- Two of these, side by side, form the upper half of a breaker's toggle, between the cradle and the knee. That makes 200,000 a year.
- Datum: knee pin axis; y runs up toward the cradle's link pin, x toward the line end.
- Knee pin: 4 mm, already in the breaker when the link is lowered onto it along y. Springs then press it upward into the link.
- Link pin: 3 mm riveted end at (0, 21.7).
- Contacts closed: the link must come to rest on a 5.2 mm sleeve centred at (8.8, 5.7), before the toggle is straight.
- Tripped: a fixed 6 mm stop pin ends up at (11.3, 21.1), just clear of the link. On the way there the link must strike it and be pushed toward minus x, which folds the toggle even if the handle is held.
- Sideways room: 2 mm, between the cradle and the coils of the springs that pull on the knee pin.
- Load: about 120 N of compression each.

Besides carrying thrust, this link has to stop the toggle in one direction and fold it in the other. Both jobs are done by its outline, so it stays a flat blank of 1.2 mm DC01, zinc plated. The load is light: 120/(3 x 1.2) = 33 MPa of bearing pressure in the upper hole.

The lower end is an open fork, 4.1 mm wide, because the knee pin is already in place at assembly. The springs keep the pin against the fork's closed end, so nothing else has to retain it.

A lug at x = 6.2 mm meets the sleeve while the toggle is still about 17° from straight. It can't pass dead centre, so it always folds the same way.

Above the lug the link reaches out to x = 11.9 mm. From there a flank runs back at 35° to the link's axis. When the cradle flies up, this flank strikes the stop pin and is wedged aside, taking the knee with it. Once tripped it rests 0.6 mm clear of the pin. The 3 mm upper hole takes the link pin's riveted end.

The part in CadQuery (millimetres):

```python
"""Upper link. It stands upright: z here is the brief's y, and y here runs along the pins."""

from math import acos, atan2, cos, degrees, dist, radians, sin
import cadquery as cq

SHAFT = (-4.5, 13)
CRANK = (18, 7)
OPENING = 32
CRADLE = (12.7, 39.1)
HANGER = (-0.5, 51.7)
STOP = (15.6, 50.5)
THROW = 23.5
UPPER_LINK = 21.7
LOWER_LINK = 13.3
LINK_T = 1.2
UPPER_W = 7.4
KICK_SLOPE, KICK_FLANK, KICK_GAP = 35, (-7, 7.8), 0.6  # on a trip the upper links' flanks strike the stop pin, which folds the toggle even with the handle held
PIN_D = 4
TAIL_D = 3
STOP_D = 6
PLAY = 0.1
SLEEVE = (5.2, 0.5, 10.8)


def turn(p, angle, about=(0, 0)):
    x, z, a = p[0] - about[0], p[1] - about[1], radians(angle)
    return about[0] + x * cos(a) + z * sin(a), about[1] - x * sin(a) + z * cos(a)


def plus(p, q, k=1):
    return p[0] + k * q[0], p[1] + k * q[1]


def lean(p, q):
    return degrees(atan2(q[0] - p[0], q[1] - p[1]))


def knee(hanger, pin):
    d = dist(hanger, pin)
    fold = degrees(acos((d * d + UPPER_LINK**2 - LOWER_LINK**2) / (2 * d * UPPER_LINK)))
    return plus(hanger, turn((0, UPPER_LINK), lean(hanger, pin) + fold))


PIN_ON = plus(SHAFT, CRANK)
PIN_AT, HANGER_AT = turn(PIN_ON, -OPENING, SHAFT), turn(HANGER, THROW, CRADLE)
KNEE_AT, KNEE_ON = knee(HANGER_AT, PIN_AT), knee(HANGER, PIN_ON)
FORK_LEAN = lean(KNEE_AT, HANGER_AT)
_eye, _fork = UPPER_W / 2, (PIN_D + PLAY) / 2
_lug = plus(turn(plus(CRADLE, KNEE_ON, -1), -lean(KNEE_ON, HANGER)), (-SLEEVE[0] / 2, 0))  # meets the cradle's sleeve just before the toggle is straight
_stop = turn(plus(STOP, KNEE_AT, -1), -FORK_LEAN)
_kicker = [(*plus(_stop, turn((-STOP_D / 2 - KICK_GAP, v), -KICK_SLOPE)), 1.5) for v in KICK_FLANK]
UPPER_OUTLINE = [(_fork, _fork, 2), (_fork, -2.2, 0.6), (_eye - 0.2, -2.2, 0.8), (_lug[0], _lug[1] - 1.2, 2), (_lug[0], _lug[1] + 2, 2),
                 *_kicker, (-_eye, UPPER_LINK + _eye, 3.6), (-_eye, -2.2, 0.9), (-_fork, -2.2, 0.6), (-_fork, _fork, 2)]


def sketch(corners, holes=()):
    points = [c[:2] for c in corners]
    s = cq.Sketch().polygon([*points, points[0]])
    for x, y, r in corners:
        s = s.vertices(cq.selectors.NearestToPointSelector((x, y, 0))).fillet(r).reset()
    for x, y, d in holes:
        s = s.push([(x, y)]).circle(d / 2, mode="s").reset()
    return s


def across(corners, width, holes=()):
    """A side view (x, z), extruded both ways from y = 0."""
    return cq.Workplane("XZ").placeSketch(sketch(corners, holes)).extrude(width / 2, both=True)


corners = UPPER_OUTLINE
t = LINK_T
holes = [(0, UPPER_LINK, TAIL_D)]

result = across(corners, t, holes)
```
